- Joins two curved side plates into one link, which pulls a glazing robot's head through its tilt.
- Datum: the line between the link's two pins, 360 mm apart.
- The side plates are 15 mm thick and 62 mm wide, 25 mm apart inside. Their centreline is an arc that bows 55 mm off the datum line.
- Round one pin, a cylinder rod's eye sits between the plates: 24 mm wide, 27 mm in radius. It swings.
- Worst pull along the datum line: 97 kN.
- The side plates are S355 and may be welded.
- 200 a year; rain and dust.

Because the link is bowed, the pull also bends it: 97 kN x 55 mm = 5.3 kN m at the middle. The two side plates alone would see 278 MPa of bending and 52 MPa of pull, 330 MPa together and close to yield. Filling the 25 mm between them brings the sum to about 210 MPa.

So the part is a solid 25 mm plate following the same arc. It is 54 mm wide, which leaves a 4 mm step along each edge for a fillet weld.

It covers only the middle 70 % of the arc. Each end stops about 57 mm from the pin, 30 mm clear of the rod's eye, and bending is lower there anyway. The two ends are alike, so it fits either way round.

S355 matches the side plates. A laser cuts the arc in one pass, tumbling takes off the burr, and no face needs machining.

The model, in OpenSCAD:

```openscad
// Link web.

$fn = 96;

LIFT = 13;
HEAD_DOWN = 4;
ROCKER_TOP = [2540, 388];
TILT_PIN = [2710, 50];
CRANK_R = 88;
CRANK_ANGLE = 62;
LINK_BOW = 55;
LINK_Y = 12.5;
LINK_WEB_W = 54;
LINK_WEB_FROM = 0.15;  // the web between the links leaves this share of their length free at each end

function polar(r, angle, centre = [0, 0]) = centre + r * [cos(angle), sin(angle)];

// points along an arc, from one angle to another
function arc(r, from, to, centre) =
    [for (i = [0:$fn]) polar(r, from + (to - from) * i / $fn, centre)];

TILT = -HEAD_DOWN - LIFT;
LINK_END = polar(CRANK_R, CRANK_ANGLE + TILT, TILT_PIN);
LINK_L = norm(LINK_END - ROCKER_TOP);

// the links' middle line: an arc from [0, 0] to [LINK_L, 0] that rises by LINK_BOW
LINK_R = (pow(LINK_L / 2, 2) + pow(LINK_BOW, 2)) / (2 * LINK_BOW);
LINK_CENTRE = [LINK_L / 2, LINK_BOW - LINK_R];
WEB_ANGLE = asin(LINK_L / 2 / LINK_R) * (1 - 2 * LINK_WEB_FROM);  // to each side of the middle

linear_extrude(height = 2 * LINK_Y)
    polygon(concat(
        arc(LINK_R - LINK_WEB_W / 2, 90 + WEB_ANGLE, 90 - WEB_ANGLE, LINK_CENTRE),
        arc(LINK_R + LINK_WEB_W / 2, 90 - WEB_ANGLE, 90 + WEB_ANGLE, LINK_CENTRE)
    ));
```
